Design the strip that senses overload in a 63 A breaker pole. It carries the pole's current, must hold at 71 A and trip at 91 A, and may give off about 3.5 W at 63 A.

Coordinates: x up from the pole's mid-height, y out from its back, z from its mid-plane. Current enters from a copper leg whose face is at x 22.3, from y 7.5 to 26.8; the joint may use y 7.5 to 13, with an arc runner joined opposite. It leaves by a braid 7.6 mm wide on the opposite face, at y 44 to 48. Near the free end its M2 x 4 grub screw pushes the trip latch at x 16, y 55.4, z 3.4 towards lower x with about 4 N.

Walls: z ±7.6, y 58.5 and, above y 48, x 21.1. Cabinet air is -5 to 40 °C. Yearly need: 200,000.

Heating by its own current lets the strip sense overload without a separate heater. I stamp it from TB 1435 bimetal, 11.5 x 1.2 mm, with the side that expands more towards the copper leg. Heat then bends it towards the latch; the other way round it would never trip.

The current heats 31 mm between root and braid. With 0.35 µΩm that is 0.35 x 31 / 13.8 = 0.79 mΩ, or 3.1 W at 63 A.

The lowest 5.5 mm lies flat on the copper leg. Above it the strip leans away by 3.5°. The leg continues another 13.8 mm, and the lean opens a 0.8 mm gap by its end; without it the copper would touch the strip and bypass part of the heated length.

The M2 hole is 42.6 mm above the bend and 3.4 mm off centre, in line with the latch. The 1.2 mm thickness holds three threads. Pushing with 4 N gives 4 x 42.6 / 2.76 mm³ = 62 MPa at the root.

I estimate 1.7 mm of travel at 71 A and 2.8 mm at 91 A, still to be tested. The air moves the strip too, by 14.8 x 10⁻⁶ x 42.6² / 1.2 = 0.022 mm per kelvin. Against 30 °C that is 0.2 mm more at 40 °C and 0.8 mm less at -5 °C, so only a setting between 1.9 and 2.0 mm serves the whole range. I set the screw for 2.0 mm in 30 °C air, the usual reference for these two currents. The 0.1 mm is too little for the scatter between breakers: some will trip a little below 71 A at 40 °C, or only a little above 91 A at -5 °C. The data sheet must therefore give both currents for 30 °C, as IEC 60898-1 does. At 40 °C that standard asks the breaker to hold 63 A, where I estimate 1.7 x (63 / 71)² + 0.22 = 1.6 mm, and at -5 °C to trip at 120 A, where I estimate 2.8 x (120 / 91)² - 0.78 = 4.1 mm. The 2.0 mm setting lies between them.

The model, in build123d:

```python
"""Bimetal."""

from math import cos, radians, sin
from build123d import *

CUT = Mode.SUBTRACT


def turned(point, angle, about=(0, 0)):
    """A point of a piece that is turned by angle and has its origin at about."""
    c, s = cos(radians(angle)), sin(radians(angle))
    return about[0] + c * point[0] - s * point[1], about[1] + s * point[0] + c * point[1]


STRAP_T = 2
LEG_U = 23.3
LEG_FOOT = 7.5
BIMETAL_T = 1.2
BIMETAL_W = 11.5
BIMETAL_LEAN = 3.5
BIMETAL_L = 45
BIMETAL_ROOT = (LEG_U - (STRAP_T + BIMETAL_T) / 2, 13)
BIMETAL_PATH = [(BIMETAL_ROOT[0], LEG_FOOT), BIMETAL_ROOT, turned((0, BIMETAL_L), BIMETAL_LEAN, BIMETAL_ROOT)]
SET_SCREW_UP = 42.6
LAYER = 2.4
SLAB = 2


def strip(path, t, r, width, plane=Plane.XY):
    """Sheet bent along its middle line, with inside radius r."""
    with BuildPart() as sheet:
        with BuildSketch(plane):
            with BuildLine():
                FilletPolyline(*path, radius=r + t / 2)
            trace(line_width=t)
        extrude(amount=width / 2, both=True)
    return sheet.part


ALONG = Rot(0, 90, 0)
SET_SCREW = Pos(*BIMETAL_ROOT) * Rot(0, 0, BIMETAL_LEAN) * Pos(0, SET_SCREW_UP, LAYER + SLAB / 2) * ALONG

with BuildPart() as bimetal:
    add(strip(BIMETAL_PATH, BIMETAL_T, 2 * BIMETAL_T, BIMETAL_W))
    with Locations(SET_SCREW):
        Cylinder(1, 2 * BIMETAL_T, mode=CUT)  # M2

result = bimetal.part
```
